The spinning outer shell of a small drone motor carries the magnets and the propeller, and closes the magnetic circuit behind the magnets. Measure from its open rim.

Twelve alternating magnets, 3.3 mm long from the rim up, 0.7 mm thick and 21 degrees wide, must have their inner faces on an 11.3 mm diameter. A 1.49 mm shaft comes up the centre; its 2.4 mm flange ends at 4.7 mm and its tip at 7.2 mm. Coils below reach 3.9 mm.

The propeller sits flat on top, with two M1.4 x 0.3 screws 5.3 mm apart and at least 1 mm of shaft in its bore. Its underside is relieved 0.5 mm deep, 2.5 mm wide at the centre and 2.3 mm at the screws.

Cooling air must pass through. Stay within 16 mm across. Loads are 0.8 N of thrust at up to 45,000 rpm and a 10 N knock on the edge, outdoors. Cost matters at 2,000,000 a year.

The flux needs steel and the price wants one piece, so this is a cup drawn from 0.8 mm DC01, 14 mm across and 5.5 mm high, painted black except where the magnets are glued.

Twelve pockets are ironed 0.2 mm into the wall. They leave 0.6 mm of steel behind the magnets and 0.05 mm for glue. The ribs between them set the spacing, and a 0.3 mm lead-in helps the magnets enter.

Two windows leave a bar 3.2 mm wide in line with the propeller screws, swelling to 4 mm at the shaft. Three collars, extruded 0.4 mm up into the propeller's reliefs, lengthen the threads and hub to 1.2 mm. The hub is reamed to 1.47 mm, a 0.02 mm press on the shaft, with a 0.2 mm radius below as lead-in.

The knock on one arm alone gives 10 N x 3.65 mm at the screw hole, 190 MPa on the plain sheet. The rim shares it with the other arm.

The model, in CadQuery:

```python
"""Bell."""

import cadquery as cq

BEARING_BORE = 1.5  # of a 681X bearing (ISO 492: 1.492 to 1.500), and of the propeller's pilot
SHAFT_D = BEARING_BORE - 0.01  # ground within 0.001, to slide through the tightest inner ring
PRESS_BORE = SHAFT_D - 0.02  # the hub: tight by twice what reamer and wheel scatter together
THREAD_D = 1.4
THREAD_PITCH = 0.3
TAP_DRILL = THREAD_D - THREAD_PITCH
BELL_D = 14.0
BELL_H = 5.5
BELL_T = 0.8  # the bar bears a knock of 10 N on the bell's edge
BELL_EDGE_R = 0.7
BELL_CORNER_R = 0.2  # inside
WINDOW_D = 11.6
WINDOW_R = 0.5
BAR_W = 3.2
BAR_SWELL_D = 4.0
BAR_BLEND_R = 1.5
PROP_SPACING = 5.3
HUB_D = 2.2
PROP_COLLAR_D = 1.8
COLLAR_H = 0.4  # the three collars stand up from the bar, and each takes less metal than its hole gives
COLLAR_ROOT_R = 0.1
MOUTH_R = 0.2  # under the bar, where the sheet turns into a collar: the shaft's lead-in
POLES = 12
MAGNET_L = 3.3
MAGNET_ARC = 21  # on nine teeth the pulls at its two edges cancel: the rotor cogs by 0.2 mN m each way
BACK_IRON_T = 0.6  # the wall behind a magnet carries its flux below 1.7 T
POCKET_D = BELL_D - 2 * BACK_IRON_T
POCKET_ARC = MAGNET_ARC + 0.5  # 0.03 of play on each side
POCKET_LEAD_IN = 0.3
EPS = 1e-6


def collar_circles(body, z):
    """The circular edges of the collars and their bores at that height."""
    return body.edges("%CIRCLE").filter(lambda edge: abs(edge.Center().z - z) < EPS and edge.radius() < HUB_D)


def bell_collars(hub_bore):
    """Place along the bar, bore and outside of the hub and of the two collars for the propeller's screws."""
    return [(0, hub_bore, HUB_D), *[(side * PROP_SPACING / 2, TAP_DRILL, PROP_COLLAR_D) for side in (-1, 1)]]


def drawn_cup(hub_bore):
    """The bell as drawn: a cup with twelve pockets ironed into its wall and three collars extruded outward. The rim is at z = 0, the bar lies along x."""
    inside = (
        cq.Workplane("XY")
        .circle(BELL_D / 2 - BELL_T)
        .extrude(BELL_H - BELL_T)
        .faces(">Z")
        .edges()
        .fillet(BELL_CORNER_R)
    )
    cup = cq.Workplane("XY").circle(BELL_D / 2).extrude(BELL_H).faces(">Z").edges().fillet(BELL_EDGE_R).cut(inside)

    for x, _, outside in bell_collars(hub_bore):
        cup = cup.union(cq.Workplane("XY", origin=(x, 0, BELL_H)).circle(outside / 2).extrude(COLLAR_H))
    cup = collar_circles(cup, BELL_H).fillet(COLLAR_ROOT_R)
    for x, bore, _ in bell_collars(hub_bore):
        cup = cup.cut(cq.Workplane("XY", origin=(x, 0, 0)).circle(bore / 2).extrude(BELL_H + 2 * COLLAR_H))
    cup = collar_circles(cup, BELL_H - BELL_T).fillet(MOUTH_R)

    # the ribs between them space the magnets, and their ends stop them
    pocket = cq.Workplane("XY").cylinder(MAGNET_L, POCKET_D / 2, angle=POCKET_ARC, centered=(True, True, False))
    for i in range(POLES):
        cup = cup.cut(pocket.rotate((0, 0, 0), (0, 0, 1), i * 360 / POLES - POCKET_ARC / 2))
    return cup.faces("<Z").edges("%LINE").chamfer(POCKET_LEAD_IN)


def bell_windows():
    """The two windows, one on each side of the bar."""
    plane = cq.Workplane("XY", origin=(0, 0, BELL_H - BELL_T))
    return (
        plane.circle(WINDOW_D / 2)
        .extrude(BELL_T)
        .cut(plane.rect(BELL_D, BAR_W).extrude(BELL_T))
        .cut(plane.circle(BAR_SWELL_D / 2).extrude(BELL_T))
        .edges("|Z")
        .filter(lambda edge: abs(edge.Center().x) > BAR_SWELL_D / 2)
        .fillet(WINDOW_R)
        .edges("|Z")
        .filter(lambda edge: abs(edge.Center().x) < BAR_SWELL_D / 2)
        .fillet(BAR_BLEND_R)
    )


# the propeller's seat: two M1.4; a screw that ends flush with the bar clears the coils by 0.8
threads = (
    cq.Workplane("XY")
    .pushPoints([(-PROP_SPACING / 2, 0), (PROP_SPACING / 2, 0)])
    .circle(THREAD_D / 2)
    .extrude(BELL_H + 2 * COLLAR_H)
)

result = drawn_cup(PRESS_BORE).cut(bell_windows()).cut(threads)
```
